A motor's holding brake squeezes this disc between two flat steel faces, with 164 N of spring force, and it must then hold at least 1.27 N m. With the brake open the faces stand 3.75 mm apart, and the magnet's stroke is 0.15 mm. The front face, the datum, belongs to a fixed plate 1.9 mm thick with a 29 mm bore; the rear one has a 15 mm bore. Three spacers leave 42.7 mm clear between them. The disc rides on a hub with twelve splines, 3.4 mm wide at 10.4 mm radius and 2.2 mm at 12.1 mm. The hub enters from the front and ends 3 mm behind the datum, its last 0.4 mm tapered. 50,000 a year.

Torque grows with radius, so only the outermost rim rubs, from 36 to 42 mm across. With a lining friction of 0.35 and two faces it holds 2 x 0.35 x 164 x 0.0195 = 2.2 N m, and still 1.3 N m at a friction of 0.21. Pressure is 164 / 368 = 0.45 MPa. The web lies 0.4 mm back on both sides.

The disc is resin-bonded lining, pressed hot from a weighed charge. Thickness from the press varies with the charge, and here thickness sets the brake's gap, so 0.2 mm of stock is faced off each side of the rim to reach 3.6 mm.

A 28 mm boss runs 1.2 mm forward into the plate's bore and lengthens the splines to 4.4 mm. They have 0.06 mm of play so that the disc floats, and a 0.4 mm lead-in at the front, where the hub enters.

The part in FreeCAD (millimetres):

```python
"""Friction disc."""

import math
import FreeCAD as App
import Part
from FreeCAD import Vector

FRAME = 60
DRAFT = 1
DISC_T = 3.6
DISC_D, DISC_RIM_ID, DISC_RECESS, DISC_STOCK = 42, 36, 0.4, 0.2  # only the rim rubs: 2.2 N m at a friction of 0.35, 1.3 at 0.21
DISC_BOSS_D, DISC_BOSS_H = 28, 1.2
SPLINES, SPLINE_ROOT, SPLINE_TIP, SPLINE_ROOT_W, SPLINE_TIP_W, SPLINE_PLAY, SPLINE_LEAD = 12, 10.4, 12.1, 3.4, 2.2, 0.06, 0.4
OUTLET_DRAFT = 3


def tan(degrees):
    return math.tan(math.radians(degrees))


def turn(point, degrees):
    """The point turned about the origin; a corner radius behind it is kept."""
    c, s = math.cos(math.radians(degrees)), math.sin(math.radians(degrees))
    return (point[0] * c - point[1] * s, point[0] * s + point[1] * c, *point[2:])


def around(points, count, start=0):
    return [turn(p, start + 360 * k / count) for k in range(count) for p in points]


def outline(corners, z=0):
    """A closed wire at height z through corners (x, y, radius)."""
    points = [Vector(x, y, z) for x, y, _ in corners]
    arcs = []
    for i, p in enumerate(points):
        radius = corners[i][2]
        back = (points[i - 1] - p).normalize()
        ahead = (points[(i + 1) % len(points)] - p).normalize()
        half = back.getAngle(ahead) / 2
        inward = (back + ahead).normalize()
        setback = radius / math.tan(half)
        arcs.append((p + back * setback, p + inward * (radius / math.sin(half) - radius), p + ahead * setback))
    edges = []
    for i, (start, middle, end) in enumerate(arcs):
        edges.append(Part.Arc(start, middle, end).toShape())
        edges.append(Part.LineSegment(end, arcs[(i + 1) % len(arcs)][0]).toShape())
    return Part.Wire(edges)


def half_section(corners):
    """Corners (radius, z) of a piece that is round about z."""
    points = [Vector(r, 0, z) for r, z in corners]
    return Part.Face(Part.makePolygon(points + points[:1]))


def tube(outer, inner, length):
    return Part.makeCylinder(outer / 2, length).cut(Part.makeCylinder(inner / 2, length))


def spline_corners(play=0):
    root, tip = SPLINE_ROOT_W / 2 + play, SPLINE_TIP_W / 2 + play
    return around([(SPLINE_ROOT + play, -root, 0.4), (SPLINE_TIP + play, -tip, 0.4), (SPLINE_TIP + play, tip, 0.4), (SPLINE_ROOT + play, root, 0.4)], SPLINES)


def spline_loft(*levels):
    """The splines through sections, each given by its height and its play."""
    return Part.makeLoft([outline(spline_corners(play), z) for z, play in levels], True, True)


def friction_disc_blank():
    front, rear, web = -DISC_STOCK, DISC_T + DISC_STOCK, DISC_T - DISC_RECESS
    r, rim, boss, slope = DISC_D / 2, DISC_RIM_ID / 2, DISC_BOSS_D / 2, DISC_RECESS + DISC_STOCK
    mouth = SPLINE_PLAY + (web + DISC_BOSS_H) * tan(DRAFT / 2)
    section = half_section([(0, -DISC_BOSS_H), (boss - DISC_BOSS_H * tan(OUTLET_DRAFT), -DISC_BOSS_H), (boss, DISC_RECESS), (rim - DISC_RECESS, DISC_RECESS), (rim - DISC_RECESS + slope, front), (r, front),
                            (r - (rear - front) * tan(DRAFT), rear), (rim - DISC_RECESS + slope, rear), (rim - DISC_RECESS, web), (0, web)])
    disc = section.revolve(Vector(0, 0, 0), Vector(0, 0, 1), 360)
    return disc.cut(spline_loft((-DISC_BOSS_H, mouth + SPLINE_LEAD), (SPLINE_LEAD - DISC_BOSS_H, mouth), (web, SPLINE_PLAY)))


disc = friction_disc_blank()
for z in (-DISC_STOCK, DISC_T):  # the rim is faced on both sides
    disc = disc.cut(tube(FRAME, DISC_RIM_ID - 2, DISC_STOCK).translated(Vector(0, 0, z)))

result = disc
Part.show(result)
```
